The drum of a hand winch is driven through a gear fixed beside its flat flange. Design that gear.

- It meshes with an 11-tooth pinion: module 3, 20° pressure angle, profile shift +0.6, tip diameter 41.6 mm, face 10 mm wide. The shaft centres are 82.8 mm apart.
- Required ratio: 3.8 to 4.0.
- Six 6 mm rivets on a 100 mm circle hold it to raised spots on the flange.
- The flange is welded to a 28 mm spigot that passes through the gear's middle.
- Torque: 216 Nm at the rated pull, at hand speed.
- The pinion's face covers 9.7 mm of width in front of the spots.
- Open to rain and grit, with occasional grease.
- Quantity: 30,000 a year.

With 11 teeth on the pinion, 43 give a ratio of 3.91. They need no profile shift, since the pinion's shift already accounts for the 82.8 mm centres.

The tooth force is 216 Nm / 65.9 mm = 3.3 kN. On a 6 mm face, with a form factor of 0.40, the root sees 3,300 / (6 × 3 × 0.40) = about 460 MPa. Mild steel would not carry that, so I use 16MnCr5, case hardened 0.5 mm deep to 54 HRC.

Slow hand work allows blanked teeth, so a press tool makes the whole ring from 6 mm plate. The teeth are 0.3 mm thinner than nominal, for play, and their roots are rounded.

The 74 mm bore keeps well clear of spigot and weld and takes out 0.2 kg. The six rivet holes are 6.2 mm, just over the plate's thickness, which suits punching. The torque puts 216 Nm / 50 mm / 6 = 720 N on each rivet. As the bore touches nothing, the rivets also hold the gear against the push of the pinion: 3.3 kN / cos 23° = 3.6 kN, or 600 N each. Where the two line up, a rivet carries about 1.3 kN, or 47 MPa in shear, still a light load.

CAD program (FreeCAD, mm):

```python
"""Drum gear."""

from math import acos, cos, degrees, hypot, pi, radians, sin, sqrt, tan

import FreeCAD as App
import Part
from FreeCAD import Vector

MODULE, PRESSURE_ANGLE = 3, 20
GEAR_TEETH, GEAR_T, GEAR_THINNING = 43, 6, 0.3
GEAR_BORE = 74
RIVETS = 6
RIVET_R = 50
RIVET_HOLE = 6.2


def polar(r, angle):
    return Vector(r * cos(radians(angle)), r * sin(radians(angle)), 0)


def spline(points):
    curve = Part.BSplineCurve()
    curve.interpolate(points)
    return curve.toShape()


def arc(start, middle, end):
    return Part.Arc(start, middle, end).toShape()


def radius_arc(start, end, radius):
    """Minor arc that bulges to the left of the way from start to end."""
    chord = end - start
    sagitta = radius - sqrt(radius**2 - (chord.Length / 2) ** 2)
    left = Vector(-chord.y, chord.x, 0) * (1 / chord.Length)
    return arc(start, (start + end) * 0.5 + left * sagitta, end)


def gear_outline(teeth, shift, thinning, outside):
    """Involute teeth, the first centred on +x."""
    alpha, pitch_r = radians(PRESSURE_ANGLE), MODULE * teeth / 2
    base, root, tip = pitch_r * cos(alpha), pitch_r + MODULE * (shift - 1.25), outside / 2
    half = (MODULE * (pi / 2 + 2 * shift * tan(alpha)) - thinning) / (2 * pitch_r) + tan(alpha) - alpha
    # the root fillet's centre lies on the involute parallel to the flank
    fillet = 0.3 * MODULE
    centre = root + fillet
    foot = degrees(half + fillet / base - tan(acos(base / centre)) + acos(base / centre))
    low = hypot(base, sqrt(centre**2 - base**2) - fillet)
    flank = [
        (r, degrees(half - tan(acos(base / r)) + acos(base / r)))
        for r in (low + (tip - low) * (k / 6) ** 1.5 for k in range(7))
    ]
    step = 360 / teeth
    edges = []
    for k in range(teeth):
        mid = 360 * k / teeth
        rising = [polar(r, mid - a) for r, a in flank]
        falling = [polar(r, mid + a) for r, a in reversed(flank)]
        root_start = polar(root, mid + foot)
        root_end = polar(root, mid + step - foot)
        edges += [
            spline(rising),
            arc(rising[-1], polar(tip, mid), falling[0]),
            spline(falling),
            radius_arc(falling[-1], root_start, fillet),
            arc(root_start, polar(root, mid + step / 2), root_end),
            radius_arc(root_end, polar(low, mid + step - flank[0][1]), fillet),
        ]
    return Part.Wire(edges)


outline = gear_outline(GEAR_TEETH, 0, GEAR_THINNING, MODULE * (GEAR_TEETH + 2))
gear = Part.Face(outline).extrude(Vector(0, 0, GEAR_T))

holes = [Part.makeCylinder(GEAR_BORE / 2, GEAR_T + 2, Vector(0, 0, -1))]
for k in range(RIVETS):
    holes.append(Part.makeCylinder(RIVET_HOLE / 2, GEAR_T + 2, polar(RIVET_R, 360 * k / RIVETS) - Vector(0, 0, 1)))
gear = gear.cut(holes)

result = gear
Part.show(result)
```
